- Floor of a 37 kg spray drone's body; a second plate lies 50 mm above.
- Datum: centre, x along one of six arms, 60 degrees apart.
- Arm clamps, 48 mm wide, at radii 97 and 135: M3 through screws 20.5 either side of the arm's line, M3 seat screws on it, 8 either side of each radius. A tube stop pin at 81.5.
- Between arms: M3 posts at 141.5, M3 standoffs at 72.
- Circuit board: M3 at radius 54, at 30, 150 and 270 degrees.
- Legs at (±116.1, ±46.2): three M4 on a 10 mm radius, one inboard, 9.4° off x.
- Battery sockets, 34 × 17, at (±22, 125), M3 screws 13 either side in y. A 12 mm grommet at (95.9, −90).
- The shell leaves radius 168 at the arms, 156 between.
- Each arm brings 150 N of lift at radius 815.
- 300 a year.

Nearly everything in the body meets at this plate, so it is mostly a pattern of holes that must agree. Laser cutting makes them all in one go and needs no tool at 300 a year.

At the outer clamp an arm brings 150 N × 0.68 m = 102 N m. Shared as push and pull between two plates 52 mm apart at their middles, that is 2 kN in each. Across a clamp's 48 mm, less two 4.2 mm holes, 2 mm of 6061-T6 sees about 25 MPa, besides some bending between the clamps.

Clamp screws, board and tube stops get 4.2 mm holes for press-in nuts and standoffs, so no loose nut has to be held inside the closed body. Screws that pass through get 3.4 and 4.5 mm. The socket openings are 0.6 mm over the sockets. The outline stands 159 mm out at the arms and 147 mm between them, clear of the shell, and the sheet is anodised against the spray.

The model, in build123d:

```python
"""Bottom plate."""

import math
from build123d import *

ARMS = 6
ARM_STEP = 360 / ARMS
ARM_Z = 480
CLEAR = {3: 3.4, 4: 4.5, 5: 5.5}
FACE_R, FACE_HALF = 173, 46  # the faces that the arms leave by
FLAT_R, FLAT_HALF = 161, 38  # the recessed flats between them
SHELL_CORNER = 8
PLATE_T, PLATE_Z = 2, 25
PLATE_INSET = 14
STANDOFF_R = 72
CLINCH_HOLE = 4.2
CLAMP_R = (97, 135)
CLAMP_SCREW_Y = 20.5
CLAMP_FOOT_X = 8
STOP_R = 81.5
POST_R = 141.5
BOARD_SCREW_R = 54
BOARD_SCREW_ANGLES = (30, 150, 270)
OUTLET_ANGLES = (210, 330)
MAINS_X = 22
MAINS_Y = 125
MAINS_W = 17
MAINS_L = 34
MAINS_SCREW = 13
GROMMET_R, GROMMET_ACROSS, GROMMET_HOLE = 128, -30, 12  # along and across the line at 330 degrees, and the hole's diameter
SKID_X = 302
SKID_Z = 15
TEE_Y, LEG_LEAN, LEG_SPLAY = 77, 23, 3.7
LEG_SCREW_R = 10
LEG_TILT = math.degrees(math.acos(math.cos(math.radians(LEG_LEAN)) * math.cos(math.radians(LEG_SPLAY))))
LEG_RISE = math.cos(math.radians(LEG_TILT))
LEG_SPAN = (ARM_Z - PLATE_Z - PLATE_T - SKID_Z) / LEG_RISE


def sin(degrees):
    return math.sin(math.radians(degrees))


def cos(degrees):
    return math.cos(math.radians(degrees))


def polar(r, angle, across=0):
    return (r * cos(angle) - across * sin(angle), r * sin(angle) + across * cos(angle))


def point(place, *at):
    return tuple((place * Pos(*at)).position)


def way(place, *direction):
    return tuple((place * Pos(*direction)).position - place.position)


ARM_ANGLES = [k * ARM_STEP for k in range(ARMS)]
FLAT_ANGLES = [a + ARM_STEP / 2 for a in ARM_ANGLES]
GROMMET_AT = polar(GROMMET_R, OUTLET_ANGLES[1], GROMMET_ACROSS)


def profile(points, plane=Plane.XZ, radius=0):
    """A closed outline, with its corners rounded if a radius is given."""
    with BuildSketch(plane) as sketch:
        with BuildLine():
            Polyline(*points, close=True)
        make_face()
        if radius:
            fillet(sketch.vertices(), radius)
    return sketch.sketch


def shrunk(points, by):
    """An anticlockwise outline with every side moved inward."""
    out = []
    for a, b, c in zip(points[-1:] + points[:-1], points, points[1:] + points[:1]):
        u, v = (Vector(*b) - Vector(*a)).normalized(), (Vector(*c) - Vector(*b)).normalized()
        inward = Vector(-u.Y - v.Y, u.X + v.X) * (by / (1 + u.dot(v)))
        out.append((b[0] + inward.X, b[1] + inward.Y))
    return out


SIDES = [Rot(0, 0, turn) * Pos(SKID_X, 0, SKID_Z) * Rot(0, -LEG_LEAN, 0) for turn in (0, 180)]
LEGS = [side * Pos(0, end * TEE_Y, 0) * Rot(end * LEG_SPLAY, 0, 0) for side in SIDES for end in (1, -1)]  # z runs up the leg
LEG_WAYS = [Vector(way(leg, 0, 0, 1)) for leg in LEGS]
LEG_TOPS = [Location(Plane(point(leg, 0, 0, LEG_SPAN), x_dir=(-up.X, -up.Y, 0))) for leg, up in zip(LEGS, LEG_WAYS)]  # x points outward
LEG_SCREWS = [polar(LEG_SCREW_R, a) for a in (60, 180, 300)]


def shell_outline(inset=0, z=0, corner=None):
    points = []
    for arm, flat in zip(ARM_ANGLES, FLAT_ANGLES):
        points += [polar(FACE_R, arm, -FACE_HALF), polar(FACE_R, arm, FACE_HALF), polar(FLAT_R, flat, -FLAT_HALF), polar(FLAT_R, flat, FLAT_HALF)]
    if corner:
        return profile(shrunk(points, inset), Plane.XY.offset(z), corner)
    with BuildSketch(Plane.XY.offset(z)) as sketch:
        add(profile(points, Plane.XY, SHELL_CORNER))
        if inset:
            offset(amount=-inset)
    return sketch.sketch


CLAMP_SCREWS = [polar(r, a, y) for a in ARM_ANGLES for r in CLAMP_R for y in (CLAMP_SCREW_Y, -CLAMP_SCREW_Y)]
CLAMP_FEET = [polar(r + x, a) for a in ARM_ANGLES for r in CLAMP_R for x in (CLAMP_FOOT_X, -CLAMP_FOOT_X)]
TUBE_STOPS = [polar(STOP_R, a) for a in ARM_ANGLES]
POSTS = [polar(POST_R, a) for a in FLAT_ANGLES]
STANDOFFS = [polar(STANDOFF_R, a) for a in FLAT_ANGLES]
BOARD_SCREWS = [polar(BOARD_SCREW_R, a) for a in BOARD_SCREW_ANGLES]
MAINS_SCREWS = [(x, MAINS_Y + y) for x in (MAINS_X, -MAINS_X) for y in (MAINS_SCREW, -MAINS_SCREW)]


def round_holes(places, d):
    with Locations(*places):
        Circle(d / 2, mode=Mode.SUBTRACT)


with BuildPart() as plate:
    with BuildSketch():
        add(shell_outline(PLATE_INSET, corner=4))
        round_holes(CLAMP_SCREWS + BOARD_SCREWS + TUBE_STOPS, CLINCH_HOLE)  # for M3 self-clinching nuts and standoffs
        round_holes(POSTS + STANDOFFS + MAINS_SCREWS + CLAMP_FEET, CLEAR[3])
        round_holes([point(top, *at, 0)[:2] for top in LEG_TOPS for at in LEG_SCREWS], CLEAR[4])
        round_holes([GROMMET_AT], GROMMET_HOLE)
        with Locations((MAINS_X, MAINS_Y), (-MAINS_X, MAINS_Y)):
            RectangleRounded(MAINS_L + 0.6, MAINS_W + 0.6, 2, mode=Mode.SUBTRACT)
    extrude(amount=PLATE_T)

result = plate.part
```
